- Needed: 3,000 a year, as the rear wall of a toaster's heating chamber. Electrical parts mount on its outside.
- Datum: x from the centreline, seen from outside; z from the counter; depths outward from the chamber face.
- Four heating cards, 2 mm thick and 124 high, slide in through it at x ±12 and ±72, centred at z 146.
- Eight guard rails, 2 × 4 mm, slide through at x ±17.5 and ±66.5, z 87 and 205.
- Card keeper: M4 screws at x ±42, z 110, held by square weld nuts 3.5 mm high on the wall's outside.
- Two thermal cut-outs must lie flat on it, centred at x ±42, z 178, each with M3 screws 12 above and below.
- Earth stud M4 at x 32, z 62. Wire bushes 12 mm at x ±69, z 38.
- Base top at z 22.8; roof underside at z 214, 2.9 mm tapping screws 7 out at x ±42.
- Side shields at x ±80.5 down to z 80, where they start to slope in to a chute; 3 mm rivets 7 out at z 94 and 200.
- About 200 °C, estimated; 19 N sideways on a lower rail.

Cards that slide in from outside need slits nearly as tall as the wall's upper part, and these decide the piece. Each slit is 2.6 × 124.6 mm, 0.6 mm over the card both ways. The strip left between a slit and the nearest rail hole is only 2.9 mm wide. A laser cuts that cleanly, without a punch pushing on it.

The material is 0.8 mm stainless 430, which stands the heat. Three 12 mm flanges, at the top and both sides, stiffen the slit sheet. They point outward, so the chamber's inside is smooth and the shields and roof are fastened from outside.

The cut-outs get plain 3.4 mm clearance holes in flat sheet. Their screws come through from the chamber, so nothing lifts the sensing faces off the wall.

The earth stud and the keeper's screws have 4.5 mm holes, the wire bushes 12.5 mm. Rail holes are 2.6 × 4.6 mm, so that hot rails can slide and rise.

The model, in OpenSCAD:

```openscad
// Terminal wall. The chamber's rear end, through which the cards slide in.

$fn = 96;

T = 0.8;
BEND_R = 1;
RELIEF = 1.5;
NOTCH = T + BEND_R + RELIEF / 2;  // a corner notch reaches past the bend
M3_CLEAR = 3.4;
M4_CLEAR = 4.5;
RIVET_HOLE = 3.1;
TAPPING_PILOT = 2.2;
FOOT_H = 22;
FLOOR = FOOT_H + T;
SLOT_XS = [-42, 42];
CHAMBER_W = 161;
CHAMBER_TOP = 214;
FLANGE = 12;
FLANGE_HOLE = 7;
RIVET_ZS = [94, 200];
KNEE_Z = 80;
CARD_X = 30;
CARD_Z = 146;
CARD_H = 124;
CARD_EDGE = 2;
CARD_PLAY = 0.6;
WIRE_D = 2;
GUARD_X = 22.5;
RAIL_T = 2;
RAIL_W = 4;
RAIL_PLAY = 0.6;
RAIL_ZS = [87, 205];
BUSH_X = 69;
BUSH_Z = 38;
BUSH_D = 12;
STRIP_Z = 110;
EARTH_AT = [32, 62];
CUTOUT_Z = 178;
CUTOUT_PITCH = 24;
CARD_MIDDLES = [for (x = SLOT_XS, side = [-1, 1]) [x + side * CARD_X, CARD_Z]];
RAILS = [for (x = SLOT_XS, side = [-1, 1], z = RAIL_ZS) [x + side * (GUARD_X + (WIRE_D + RAIL_T) / 2), z]];
eps = 0.01;

// Points of an arc about c, from angle a to angle b.
function arc(c, r, a, b, n = 24) =
    [for (i = [0 : n]) let (t = a + (b - a) * i / n) c + r * [cos(t), sin(t)]];

// Cuts a profile, drawn in x and z, through the upright sheet.
module through_wall() {
    rotate([90, 0, 0])
        translate([0, 0, -eps])
            linear_extrude(T + 2 * eps)
                children();
}

// The folded sheet with its rail, rivet and roof screw holes. The inner face lies on XZ and looks toward +y; all flanges point outward.
module chamber_wall() {
    outer_r = BEND_R + T;
    side = CHAMBER_W / 2;
    top_bend = [-outer_r, CHAMBER_TOP - outer_r];
    left_bend = [-side + outer_r, -outer_r];
    right_bend = [side - outer_r, -outer_r];

    difference() {
        union() {
            // top flange
            rotate([90, 0, 90])
                linear_extrude(2 * (side - NOTCH), center = true)
                    polygon(concat(
                        [[-FLANGE, CHAMBER_TOP]],
                        arc(top_bend, outer_r, 90, 0),
                        [[0, FLOOR], [-T, FLOOR]],
                        arc(top_bend, BEND_R, 0, 90),
                        [[-FLANGE, CHAMBER_TOP - T]]
                    ));

            // side flanges
            translate([0, 0, KNEE_Z + NOTCH])
                linear_extrude(CHAMBER_TOP - KNEE_Z - 2 * NOTCH)
                    polygon(concat(
                        [[-side, -FLANGE]],
                        arc(left_bend, outer_r, 180, 90),
                        arc(right_bend, outer_r, 90, 0),
                        [[side, -FLANGE], [side - T, -FLANGE]],
                        arc(right_bend, BEND_R, 0, 90),
                        arc(left_bend, BEND_R, 90, 180),
                        [[-side + T, -FLANGE]]
                    ));
        }

        through_wall()
            for (p = RAILS)
                translate([p[0], p[1] + RAIL_PLAY / 2])  // the rails lie on the holes' lower edges
                    square([RAIL_T + RAIL_PLAY, RAIL_W + RAIL_PLAY], center = true);

        for (z = RIVET_ZS)
            translate([0, -FLANGE_HOLE, z])
                rotate([0, 90, 0])
                    cylinder(h = CHAMBER_W + 2 * eps, d = RIVET_HOLE, center = true);

        for (x = SLOT_XS)
            translate([x, -FLANGE_HOLE, CHAMBER_TOP - T - eps])
                cylinder(h = T + 2 * eps, d = TAPPING_PILOT);
    }
}

difference() {
    chamber_wall();

    through_wall() {
        for (p = CARD_MIDDLES)
            translate(p)
                square([CARD_EDGE + CARD_PLAY, CARD_H + CARD_PLAY], center = true);

        for (x = [-BUSH_X, BUSH_X])
            translate([x, BUSH_Z])
                circle(r = BUSH_D / 2 + 0.25);

        for (p = concat([EARTH_AT], [for (x = SLOT_XS) [x, STRIP_Z]]))
            translate(p)
                circle(d = M4_CLEAR);

        for (x = SLOT_XS, side = [-1, 1])
            translate([x, CUTOUT_Z + side * CUTOUT_PITCH / 2])
                circle(d = M3_CLEAR);
    }
}
```
